The driver lifts this lever to free the fore-and-aft slide of a boat seat. It turns a lock bar that lies along the seat's rail. Distances run along the turning axis from the centre of the hand arm.

1. Two bearings, bored 6.2 mm and 18 mm long, are centred at 25.5 and 357.5 mm. The lever must not stick out behind the second.
2. The lock bar lies between them, from 35 to 348 mm, with a 6.3 mm bore. It must turn with the lever. Its soft aluminium barrel can be dented inwards at 48.5 and 78 mm, on the deck side.
3. The arm points outboard, 38° down towards the deck. A plastic grip is moulded on it from 10.5 mm to 106.5 mm out from the axis, and must neither turn nor pull off.
4. A careless pull of 100 N acts 94.5 mm from the axis.
5. It is used in rain and spray. 10,000 a year.

The bearings fix a 6 mm rod, so the pull decides the steel. At the arm's root it gives 100 × 94.5 = 9.45 N m, and 9,450 / 21.2 mm³ = 446 MPa. Mild steel would take a set. I use 42CrMo4 hardened to 38 HRC, which yields near 1,000 MPa, under a black zinc flake coat.

The lever is one rod with a single bend, whose centre-line radius is 10 mm. That leaves 7 mm inside, more than the rod's own diameter, so it bends without cracking. The long leg ends at 366 mm, just inside the rear bearing.

Friction alone is a poor drive for the bar. Two keyseats, 9.5 mm long, 3 mm wide and 1.4 mm deep, are milled where the barrel can be dented, and the aluminium pushed into them forms lugs.

The arm's rod runs 70 mm into the grip. A 2.5 mm cross hole, 10 mm from its tip, fills with plastic and keys the grip against turning and pulling.

CAD program (FreeCAD, mm):

```python
"""Slide lever, drawn upside down: +z points to the deck. y runs along the turning axis from the centre of the hand arm."""

from math import cos, radians, sin
import FreeCAD as App
import Part
from FreeCAD import Vector

PLATE_L = 356
PLATE_Y = -193.5
BOLT_YS = (12, PLATE_L - 12)
ROD_D, ROD_BEND, CROSS_HOLE = 6, 10, 2.5
LOCK_ARM_Y, LOCK_ARM_ANGLE, LOCK_ARM = -207, 38, 10.5
BLOCK_L = 18
BAR_Y = PLATE_Y + BOLT_YS[0] + BLOCK_L / 2 + 0.5
BAR_L = BOLT_YS[1] - BOLT_YS[0] - BLOCK_L - 1
STAKES = (13.5, 43)
KEYSEAT_L, KEYSEAT_W, KEYSEAT_DEPTH = 9.5, 3, 1.4  # in the rod, under the stakes
GRIP_HOLD = 70
GRIP_KEY = 60

X, Y, Z = Vector(1, 0, 0), Vector(0, 1, 0), Vector(0, 0, 1)


def polar(r, angle):
    return r * cos(radians(angle)), r * sin(radians(angle))


def slot(length, width, height, x, y, z):
    """Upright slot with round ends, long in y, centred on x, y, with its floor at z."""
    r = width / 2
    s = length / 2 - r
    a, b = Vector(x + r, y - s, z), Vector(x + r, y + s, z)
    c, d = Vector(x - r, y + s, z), Vector(x - r, y - s, z)
    outline = Part.Wire([
        Part.LineSegment(a, b).toShape(),
        Part.Arc(b, Vector(x, y + s + r, z), c).toShape(),
        Part.LineSegment(c, d).toShape(),
        Part.Arc(d, Vector(x, y - s - r, z), a).toShape(),
    ])
    return Part.Face(outline).extrude(Z * height)


# the plane of the bend: x along the grip arm, y along the rod
SLIDE_GRIP = App.Placement(Vector(0, 0, 0), App.Rotation(Y, -LOCK_ARM_ANGLE))
ROD_END = BAR_Y + BAR_L + BLOCK_L - LOCK_ARM_Y

section = Part.Face(Part.Wire(Part.Circle(Vector(0, ROD_BEND, 0), Y, ROD_D / 2).toShape()))
straight = section.extrude(Y * (ROD_END - ROD_BEND))
bend = section.revolve(Vector(ROD_BEND, ROD_BEND, 0), Z, 90)
grip_arm = Part.makeCylinder(
    ROD_D / 2, LOCK_ARM + GRIP_HOLD - ROD_BEND, Vector(ROD_BEND, 0, 0), X
)
rod = straight.multiFuse([bend, grip_arm]).removeSplitter()
rod.Placement = SLIDE_GRIP

# keys the moulded grip
key_x, key_z = polar(LOCK_ARM + GRIP_KEY, LOCK_ARM_ANGLE)
cross_hole = Part.makeCylinder(CROSS_HOLE / 2, 2 * ROD_D, Vector(key_x, -ROD_D, key_z), Y)

keyseats = [
    slot(
        KEYSEAT_L, KEYSEAT_W, KEYSEAT_DEPTH + 0.2,
        0, BAR_Y + y - LOCK_ARM_Y, ROD_D / 2 - KEYSEAT_DEPTH,
    )
    for y in STAKES
]

result = rod.cut([cross_hole] + keyseats)
Part.show(result)
```
